The battery of a small quadcopter is strapped up against the flat floor of a tray. We need a layer between them that stops the pack sliding and protects its soft skin from two screw heads.

Measured from the tray's centre, the heads lie flush in the floor at (±28.5, 3) and are 5 mm across. Ribs 8.6 mm deep and end stops 4.6 mm deep leave a pocket of 63 × 23 mm. At least 7 mm of the ribs and 3 mm of the stops must remain to hold the pack. Packs are 20 to 22 mm wide, up to 62 mm long, and weigh 60 g. They are changed after every flight, and the layer must stay in the tray. Five a year.

Rubber gives the grip, and an adhesive back keeps the pad in the tray when packs are changed. It is cut from self-adhesive EPDM sheet.

The screw heads set the length. Their outer edges lie 31 mm from the centre, so the pad is 62 mm long and just covers them, with 0.5 mm left to each end stop. A width of 16 mm covers the heads, which reach 5.5 mm off centre. It also stays 3.5 mm clear of the ribs on each side, so it needn't be placed exactly.

At 1 mm thick it leaves 7.6 mm of the ribs and 3.6 mm of the end stops to hold the pack. The corners have a 1.5 mm radius, because square corners of a stuck pad are the first to lift.

The model, in OpenSCAD:

```openscad
// Battery pad.

$fn = 96;

board_r = 1.5;
// it covers the heads of the tray screws
pad_l = 62;
pad_w = 16;
pad_t = 1;

module rounded_rectangle(l, w, r) {
    offset(r = r)
        square([l - 2 * r, w - 2 * r], center = true);
}

linear_extrude(height = pad_t)
    rounded_rectangle(pad_l, pad_w, board_r);
```
